Design the left side arm of a tortoiseshell eyeglass frame, to hook behind the ear and hold its shape for months. Distances run from the hinge screw's axis.

- Length 145 mm to the tip, along the bend; the ear lies at about 90 mm.
- A bought metal core is driven in hot and straight, then bent with the arm. Its middle lies 3.7 mm outboard of the screw. It has a blade 4.6 × 1.4 mm up to 11 mm, then tapers to a 1.4 mm wire that ends at 131 mm. Ribs across the blade's broad sides, 0.1 mm deep at 0.8 mm pitch, lock it in the arm.
- Welded to the blade's inner side is a round-ended hinge foot, 4.8 mm wide and 1.15 mm thick, reaching 6.2 mm.
- The front's butt face stands 2.2 mm from the screw, 10.6 mm high and mitred 10 degrees. The arm must stop on it when open, flush with the front's outer side, 5.4 mm outboard.
- The arm runs 6 degrees downward from the front.
- The head pushes outward with 2 N at the ear.
- The pattern must go right through; opticians reshape the arm with warm air.

Yearly need: 20,000, plus as many mirrored.

Acetate sheet gives a pattern right through and softens for the optician. The arm is milled straight and solid, takes the hot core, and is then bent warm. The core is there because acetate alone would creep and let the ear bend open.

At 3.4 mm thick, the arm keeps 1.0 mm of acetate on each side of the wire. The blank is 0.2 mm thinner, since the core swells it. Its height falls from about 10.5 mm at the heel, level with the front, to 5.6 mm near the ear.

The heel is cut for the 6 degree slope and mitred 10 degrees, so it lands flat on the front. There it bears 4.6 mm from the screw: 2 N × 90 / 4.6 = 39 N. A pocket 5.0 mm wide takes the hinge foot.

From 50 mm the arm bows 5 degrees toward the head. From 89 mm it bends down 32.5 degrees on a 50 mm radius. The tip widens into a paddle 8.8 mm high and up to 4.5 mm thick, which begins just past the wire's end.

The part in CadQuery (millimetres):

```python
"""Temple left. With the core driven in and the bends formed."""

from math import degrees, radians
import cadquery as cq

EDGE_R = 0.5
MITRE = 10
TEMPLE_L, TILT, TEMPLE_T = 145, 6, 3.4
SHAFT_AT, NECK_AT, STRIDE = -4, 128, 6
HEIGHTS = [(SHAFT_AT, 10.6), (25, 9.1), (50, 7.9), (70, 6.8), (85, 5.9), (100, 5.6), (115, 5.9), (NECK_AT, 6.4)]
PADDLE_AT, RIDGE_AT, RIDGE_T, TIP_T = 131.5, 141.7, 4.5, 2.2
PADDLE_TOP, PADDLE_LOW, FLARE, TIP_CUT, FLARE_R, PADDLE_R = 5.5, -3.3, 3.3, 2.5, 3.5, 2
BEVEL, BEVEL_TO, BEVEL_RUN = 0.9, 104, 24  # along the upper inner edge, running out in the ear bend
EAR_AT, EAR_R, EAR = 89, 50, 32.5
BOW_AT, BOW_R, BOW = 50, 400, 5  # toward the head
WIRE_D, WIRE_TO, BLADE_W, BLADE_TO, TAPER_TO, RIB_PITCH = 1.4, 131, 4.6, 11, 15, 0.8
POINT, RIB_DEPTH = 0.4, 0.1
CORE_GRIP = 0.02  # the acetate shrinks onto the core
FOOT_W = 4.8
FOOT_TO = 6.2
FOOT_PLAY = 0.2
HEEL, CORE_Z = 2.2, -3.7  # from the screw to the butt faces and to the core
BOW_TO, EAR_TO = BOW_AT + BOW_R * radians(BOW), EAR_AT + EAR_R * radians(EAR)
FOOT_Z = CORE_Z + WIRE_D / 2


def rim_edges(part):
    """The edges where the walls of an outline meet the two faces."""
    on_walls, on_faces = [], []
    for f in part.faces().vals():
        (on_walls if abs(f.normalAt().z) < 0.01 else on_faces).extend(f.Edges())
    return [e for e in on_walls if any(e.isSame(other) for other in on_faces)]


def turn(axis, angle):
    return cq.Location((0, 0, 0), axis, angle)


def station(s):
    """The place on the core's line at s from the screw: X along it, Y up, Z toward the head."""
    bow = min(max(degrees((s - BOW_AT) / BOW_R), 0), BOW)
    ear = min(max(degrees((s - EAR_AT) / EAR_R), 0), EAR)
    first, second = min(s, BOW_AT), min(s, EAR_AT)
    return (cq.Location((first, 0, CORE_Z + BOW_R)) * turn((0, 1, 0), -bow)
            * cq.Location((second - first - BOW_R * radians(bow), -EAR_R, -BOW_R))
            * turn((0, 0, 1), -ear) * cq.Location((s - second - EAR_R * radians(ear), EAR_R, 0)))


def facing(place):
    """The plane square to the X of a place."""
    return cq.Plane(place * cq.Location(cq.Plane.named("YZ")))


def across(s):
    return facing(station(s))


def spot(s, y=0, x=0):
    return cq.Vector((station(s) * cq.Location((x, y, 0))).toTuple()[0])


def half_height(s):
    heights = cq.Edge.makeSpline([cq.Vector(*p) for p in HEIGHTS], parameters=[at for at, _ in HEIGHTS])
    return heights.positionAt(s, mode="parameter").y / 2


def bevel_at(s):
    return BEVEL * min(1, (BEVEL_TO - s) / BEVEL_RUN)


def slab(face, reach):
    """A face in XY, extruded by the reach both ways."""
    up, down = (cq.Solid.extrudeLinear(face, cq.Vector(0, 0, way * reach)) for way in (1, -1))
    return cq.Workplane(obj=up).union(cq.Workplane(obj=down))


def polygon_face(points):
    return cq.Face.makeFromWires(cq.Wire.makePolygon([cq.Vector(*p) for p in points], close=True))


def round_onto(curve, a, b, radius):
    """The curve, cut short, and the arc that turns left from it onto the line from its end a to b."""
    normal = cq.Vector(0, 0, 1)
    line_side = normal.cross((b - a).normalized())

    def curve_side(at):
        return normal.cross(curve.tangentAt(at))

    def centre(at):
        return curve.positionAt(at) + curve_side(at) * radius

    low, high = 0.0, 1.0
    for _ in range(50):
        middle = (low + high) / 2
        if (centre(middle) - a).dot(line_side) > radius:
            low = middle
        else:
            high = middle

    kept = curve.trim(curve.paramAt(0), curve.paramAt(low))
    hub = centre(low)
    halfway = hub - (curve_side(low) + line_side).normalized() * radius
    return kept, cq.Edge.makeThreePointArc(kept.endPoint(), halfway, hub - line_side * radius)


def temple_outline():
    def seen(points):
        return [cq.Vector(p.x, p.y, 0) for p in (spot(s, y) for s, y in points)]

    places = range(SHAFT_AT, NECK_AT, STRIDE)
    paddle = seen([(PADDLE_AT, -PADDLE_LOW), (PADDLE_AT + FLARE, PADDLE_TOP), (TEMPLE_L - TIP_CUT, PADDLE_TOP),
                   (TEMPLE_L, PADDLE_TOP - TIP_CUT), (TEMPLE_L, PADDLE_LOW + TIP_CUT), (RIDGE_AT, PADDLE_LOW)])
    upper = cq.Edge.makeSpline(seen((s, half_height(s)) for s in places) + paddle[:1])
    lower = cq.Edge.makeSpline(seen((s, -half_height(s)) for s in places) + paddle[-1:])
    upper, flare = round_onto(upper, paddle[0], paddle[1], FLARE_R)
    lower, ridge = round_onto(lower, paddle[-1], paddle[-2], PADDLE_R)
    tip = cq.Wire.makePolygon([flare.endPoint(), *paddle[1:-1], ridge.endPoint()]).fillet(PADDLE_R)
    return cq.Face.makeFromWires(cq.Wire.assembleEdges([
        upper, flare, *tip.Edges(), ridge, lower,
        cq.Edge.makeLine(lower.startPoint(), upper.startPoint()),
    ]))


def paddle_profiles():
    """The paddle from its edge, with Y from the outer face: the wedge that it thickens as, and the facet cut from its tip."""
    past, slope = 2 * TEMPLE_L - RIDGE_AT, (RIDGE_T - TEMPLE_T) / (RIDGE_AT - PADDLE_AT)
    wedge = polygon_face([(NECK_AT, 0), (past, 0), (past, RIDGE_T + slope * (past - RIDGE_AT)),
                          (PADDLE_AT, TEMPLE_T), (NECK_AT, TEMPLE_T)])
    bend = cq.Vector(PADDLE_AT, TEMPLE_T, 0)
    wedge = wedge.fillet2D(FLARE_R, [min(wedge.Vertices(), key=lambda v: (v.Center() - bend).Length)])
    high = 2 * RIDGE_T - TIP_T
    facet = polygon_face([(2 * RIDGE_AT - TEMPLE_L, high), (past, 2 * TIP_T - RIDGE_T), (past, high)])
    return wedge, facet


def bevel_section(s):
    section = cq.Wire.makePolygon(
        [cq.Vector(*p) for p in ((-2 * BEVEL, 0), (2 * BEVEL, 0), (2 * BEVEL, BEVEL), (-2 * BEVEL, BEVEL))], close=True)
    corner = cq.Location((half_height(s) - bevel_at(s), TEMPLE_T / 2, 0))
    return section.moved(cq.Location(across(s)) * corner * turn((0, 0, 1), -45))


def temple_body():
    start = SHAFT_AT - STRIDE
    edge_on = station(NECK_AT) * cq.Location((-NECK_AT, 0, -TEMPLE_T / 2)) * turn((1, 0, 0), 90)
    wedge, facet = (slab(p, 2 * PADDLE_TOP).val().moved(edge_on) for p in paddle_profiles())

    path = cq.Wire.assembleEdges([
        cq.Edge.makeLine(spot(start), spot(BOW_AT)),
        cq.Edge.makeThreePointArc(spot(BOW_AT), spot((BOW_AT + BOW_TO) / 2), spot(BOW_TO)),
        cq.Edge.makeLine(spot(BOW_TO), spot(BOW_TO, x=TEMPLE_L / 2)),
    ])
    sheet = (
        cq.Workplane(across(start)).rect(TEMPLE_L / 2, TEMPLE_T).sweep(path)
        .cut(cq.Workplane(across(NECK_AT)).rect(2 * TEMPLE_L, 2 * TEMPLE_L).extrude(TEMPLE_L))
        .union(cq.Workplane(obj=wedge))
    )

    temple = slab(temple_outline(), TEMPLE_L).intersect(sheet)
    temple = temple.newObject([e for e in rim_edges(temple) if e.Center().x > 0]).fillet(EDGE_R)
    temple = temple.cut(cq.Workplane(obj=facet))

    bevel = cq.Solid.makeLoft([bevel_section(s) for s in range(SHAFT_AT, BEVEL_TO + 1, STRIDE)])
    temple = temple.cut(cq.Workplane(obj=bevel))

    heel = turn((0, 0, 1), TILT) * turn((0, 1, 0), -MITRE) * cq.Location((-HEEL, 0, 0))  # mitred, it stops the open temple
    temple = temple.cut(cq.Workplane(facing(heel)).rect(TEMPLE_L, TEMPLE_L).extrude(-TEMPLE_L))

    # The round-ended foot of the hinge, run on past the heel.
    foot = (
        cq.Workplane("XY", origin=(FOOT_TO - 1.5 * FOOT_W, 0, FOOT_Z - 2 * CORE_GRIP))
        .slot2D(3 * FOOT_W + FOOT_PLAY, FOOT_W + FOOT_PLAY)
        .extrude(TEMPLE_T)
    )
    return temple.cut(foot)


def make_core(shrink):
    """A pointed wire on a blade of its own thickness, as bent inside the temple. Shrunk, it is the temple's channel, open at the heel."""
    start, wide, thick = SHAFT_AT, BLADE_W / 2 - shrink, WIRE_D / 2 - shrink
    ribs = [(BLADE_TO - k * RIB_PITCH, CORE_Z + way * thick) for k in range(int(BLADE_TO / RIB_PITCH)) for way in (1, -1)]
    path = []
    for before, a, b in ((TAPER_TO, BOW_AT, BOW_TO), (BOW_TO, EAR_AT, EAR_TO)):
        path.append(cq.Edge.makeLine(spot(before), spot(a)))
        path.append(cq.Edge.makeThreePointArc(spot(a), spot((a + b) / 2), spot(b)))
    path.append(cq.Edge.makeLine(spot(EAR_TO), spot(WIRE_TO)))
    wire = (
        cq.Workplane(across(TAPER_TO)).circle(thick).sweep(cq.Wire.assembleEdges(path))
        .edges(">X").chamfer(POINT)
    )
    blade = (
        cq.Workplane("XY", origin=(0, 0, CORE_Z - thick))
        .polyline([(start, wide), (start, -wide), (BLADE_TO, -wide), (TAPER_TO, -thick), (TAPER_TO, thick), (BLADE_TO, wide)])
        .close()
        .extrude(2 * thick)
    )
    grooves = (
        cq.Workplane("XZ", origin=(0, BLADE_W, 0))
        .pushPoints([(s, z) for s, z in ribs if s > FOOT_TO + RIB_PITCH / 2 or z < CORE_Z])
        .rect(RIB_PITCH / 2, 2 * RIB_DEPTH)
        .extrude(2 * BLADE_W)
    )
    return wire.union(blade).cut(grooves)


temple = temple_body().cut(make_core(CORE_GRIP))

result = temple.mirror("YZ")
```
